Grippers and torches are bolted to this part, the last one on a 6 kg robot arm, and are changed often. Angles are seen from the tool.

1. Tool side: ISO 9409-1-50-4-M6, that is, four M6 threads on Ø50 at 45°, a Ø6 H7 pin hole on the same circle at 0°, and a Ø31.5 H7 recess.
2. Reducer side: output face Ø73 with a recess Ø24 × 4, and eight M5 threads on Ø62 from 22.5°. A Ø4 diamond pin, relieved toward the centre, stands 5 mm out of it on the same circle, at 180°.
3. The tool face lies 16 mm from the output face.
4. The fixing screws must not stand above the tool face.
5. A key 6 mm thick, laid against the rim at 270°, must be able to set the axis to zero.
6. Peak torque is 56 N m.
7. Workshop air, with spatter and splashes; 400 a year.

Tools are swapped often, so the M6 threads and the pin hole must not wear. That decides for C45 steel over aluminium. The part is turned, drilled from both faces, milled for the slot, tumbled to take off sharp edges, blackened and oiled. Blackening alone does not keep splashes from rusting it, so the oil is renewed when tools are changed. The face toward the reducer is wiped dry before fitting, for its grip.

The disc is Ø87 × 16. A Ø24 spigot, 3 mm high, centres it on the reducer, and a 4 mm pin hole sets its angle. The tool recess is 6 mm deep, which leaves 10 mm of floor.

Eight M5 screws hold it, sunk in counterbores 8 mm deep, so their 5 mm heads end 3 mm below the face. At 6 kN each they grip 8 × 6,000 × 0.031 × 0.15 = 223 N m, four times the peak. Between these counterbores and the M6 threads 4.7 mm of steel remains.

A slot in the rim, 6 mm wide and 5 deep, takes the zeroing key. Its inner corners have a radius of 2 mm, so a key with square edges enters 3 mm; in a slot only 3 deep it would enter 1 mm.

CAD program (CadQuery, mm):

```python
"""Tool flange."""

import math
import cadquery as cq

LEAD = 0.5  # lead-in chamfer of seats and pilots
PILOT_PLAY = 0.04  # comes off a pilot's diameter
DRILL_POINT = 140
GAUGE_SLOT = 6  # an axis is at zero when a stepped key of this thickness lies in the slots of both its links

OUTPUT_PCD = 62
WAVE_OUTPUT_SCREWS = 8
WAVE_PIN = (4, 10)

TOOL_FLANGE_D, TOOL_FLANGE_THICK = 87, 16
ISO_PCD, ISO_RECESS, ISO_RECESS_DEPTH, ISO_PIN = 50, 31.5, 6, 6
OUTPUT_RECESS = (24, 4)


def drill(d, depth, core, drilled):
    """A tapped or reamed hole with its pilot, down from the origin."""
    point = core / 2 / math.tan(math.radians(DRILL_POINT / 2))
    return (
        cq.Workplane("XZ")
        .polyline([
            (0, 0), (d / 2, 0), (d / 2, -depth),
            (core / 2, -depth), (core / 2, -drilled), (0, -drilled - point),
        ])
        .close()
        .revolve(360, (0, 0, 0), (0, 1, 0))
    )


pilot_r = (OUTPUT_RECESS[0] - PILOT_PLAY) / 2
pilot_z = 1 - OUTPUT_RECESS[1]
flange_r = TOOL_FLANGE_D / 2
recess_r = ISO_RECESS / 2
recess_z = TOOL_FLANGE_THICK - ISO_RECESS_DEPTH

FLANGE_SECTION = [
    (0, pilot_z),
    (pilot_r - LEAD, pilot_z),
    (pilot_r, pilot_z + LEAD),
    (pilot_r, 0),
    (flange_r - LEAD, 0),
    (flange_r, LEAD),
    (flange_r, TOOL_FLANGE_THICK - LEAD),
    (flange_r - LEAD, TOOL_FLANGE_THICK),
    (recess_r + LEAD, TOOL_FLANGE_THICK),
    (recess_r, TOOL_FLANGE_THICK - LEAD),
    (recess_r, recess_z),
    (0, recess_z),
]

top = cq.Workplane("XY", origin=(0, 0, TOOL_FLANGE_THICK))

flange = cq.Workplane("XZ").polyline(FLANGE_SECTION).close().revolve(360, (0, 0, 0), (0, 1, 0))

# M5 screws into the reducer's output
flange = (
    flange.copyWorkplane(top)
    .polarArray(OUTPUT_PCD / 2, 22.5, 360, WAVE_OUTPUT_SCREWS)
    .cboreHole(5.5, 9.5, 8)
)

# M6 threads and pin for the tool
tap = drill(6, 10, 5, 12).val()
flange = flange.cut(top.polarArray(ISO_PCD / 2, 45, 360, 4).eachpoint(lambda loc: tap.moved(loc), True))
flange = flange.cut(drill(ISO_PIN, 8, ISO_PIN - 0.2, 9).translate((ISO_PCD / 2, 0, TOOL_FLANGE_THICK)))

# dowel in the reducer's output, from below
dowel_depth = WAVE_PIN[1] / 2 + 0.5
flange = flange.cut(
    drill(WAVE_PIN[0], dowel_depth, WAVE_PIN[0] - 0.2, dowel_depth + 1)
    .rotate((0, 0, 0), (1, 0, 0), 180)
    .translate((-OUTPUT_PCD / 2, 0, 0))
)

# 5 deep: a square key enters 3, up to where the corners' radius begins
gauge_slot = (
    cq.Workplane("XY", origin=(0, -TOOL_FLANGE_D / 2, TOOL_FLANGE_THICK - 6))
    .rect(GAUGE_SLOT, 10)
    .extrude(6)
    .edges("|Z")
    .fillet(2)
)

result = flange.cut(gauge_slot)
```
